The last pinion of a servo's gear train takes the highest tooth force in it. Heights run upward from its lower end.

- Turns on a fixed 3 mm hardened pin, greased, about 150 rpm
- Another gear ends at −0.1 below; a brass bush begins at 9.0 above
- Drives the output gear: 34 teeth, module 0.7, 20°, profile shift −0.3, 16.1 mm centres, 2.83:1, teeth from −0.1 to 5.9
- Carries a steel wheel with a 2.1 mm web from 6.6 to 8.7, which brings in the torque
- 1.4 N m at stall, reversing; jams are common
- 20,000 a year

Twelve teeth of module 0.7 with +0.3 shift suit the output gear. They carry 1.4 N m / 4.2 mm = 333 N over 5.9 mm of face. With a form factor near 0.3, that is about 270 MPa at the roots.

The 3.02 mm bore leaves 2 mm of steel under the roots. With a rim that thick I can harden 42CrMo4 right through, which gives hard flanks and a hard bore in one step. Bore and seat are ground afterwards, because hardening moves them.

The pinion is 8.9 mm long, which leaves 0.1 mm of play at each end. The teeth run the full length. At the top 2.3 mm their tips are reduced from 10.2 to 9 mm. That end presses into the wheel's toothed hole, and the step below it sets the wheel's height. Torque passes through the tooth shapes, not through friction.

The part in build123d (millimetres):

```python
"""Pinion C."""

from collections import namedtuple
from math import acos, cos, radians, sin, tan
from build123d import *

Teeth = namedtuple("Teeth", "module count shift tip angle backlash root_r", defaults=(20, 0.02, 0))
PINION_C = Teeth(0.7, 12, 0.3, 10.2)
Seat = namedtuple("Seat", "d pilot")
SEAT_C = Seat(9, 7.6)
GROUND_PLAY = 0.02
GEAR_CHAMFER = 0.2
PINION_C_L = 8.9
PINION_C_SEAT = 2.3
CENTRE_PIN_D = 3


def polar(radius, angle):
    return radius * cos(angle), radius * sin(angle)


def tooth_gaps(teeth, thicker=0):
    """The involute gaps that the hob cuts in a turned blank; a tooth is left on +x."""
    m, z, alpha = teeth.module, teeth.count, radians(teeth.angle)
    base, root, tip = m * z / 2 * cos(alpha), m * (z / 2 + teeth.shift - 1.25), teeth.tip / 2 + 0.02
    thickness = m * (radians(90) + 2 * teeth.shift * tan(alpha)) - teeth.backlash + thicker
    start, pitch = max(base, root), radians(360 / z)
    radii = [start + (tip - start) * (k / 4) ** 1.5 for k in range(5)]
    flank = [(r, thickness / (m * z) + tan(alpha) - alpha - tan(acos(base / r)) + acos(base / r)) for r in radii]
    foot, crest = flank[0][1], flank[-1][1]
    with BuildSketch() as gap:
        with BuildLine():
            Spline(*[polar(r, half) for r, half in flank])
            Polyline(polar(tip, crest), polar(tip + m, pitch / 2), polar(tip, pitch - crest))
            Spline(*[polar(r, pitch - half) for r, half in flank])
            ThreePointArc(polar(root, foot), polar(root, pitch / 2), polar(root, pitch - foot))
            if start > root:
                Line(polar(root, foot), polar(start, foot))
                Line(polar(root, pitch - foot), polar(start, pitch - foot))
        make_face()
        if teeth.root_r:
            fillet(gap.vertices().sort_by_distance((0, 0, 0))[:2], teeth.root_r)
    with BuildSketch() as gaps:
        with PolarLocations(0, z):
            add(gap.sketch)
    return gaps.sketch


def half_section(points):
    """A turned outline through (diameter, z) points, ready to revolve."""
    with BuildSketch(Plane.XZ) as section:
        with BuildLine():
            Polyline([(d / 2, z) for d, z in points], close=True)
        make_face()
    return section.sketch


def stepped_blank(bore, *steps):
    """(diameter, z) outline of a bored blank whose steps are (diameter, top z); both ends are chamfered."""
    c, (first, _), (last, length) = GEAR_CHAMFER, steps[0], steps[-1]
    corners = [point for (d, z), (then, _) in zip(steps, steps[1:]) for point in ((d, z), (then, z))]
    return [(bore, 0), (first - 2 * c, 0), (first, c), *corners, (last, length - c), (last - 2 * c, length), (bore, length)]


PINION_C_BLANK = stepped_blank(CENTRE_PIN_D + GROUND_PLAY, (PINION_C.tip, PINION_C_L - PINION_C_SEAT), (SEAT_C.d, PINION_C_L))

with BuildPart() as pinion:
    revolve(half_section(PINION_C_BLANK), Axis.Z)
    extrude(tooth_gaps(PINION_C), amount=PINION_C_L, mode=Mode.SUBTRACT)

result = pinion.part
```
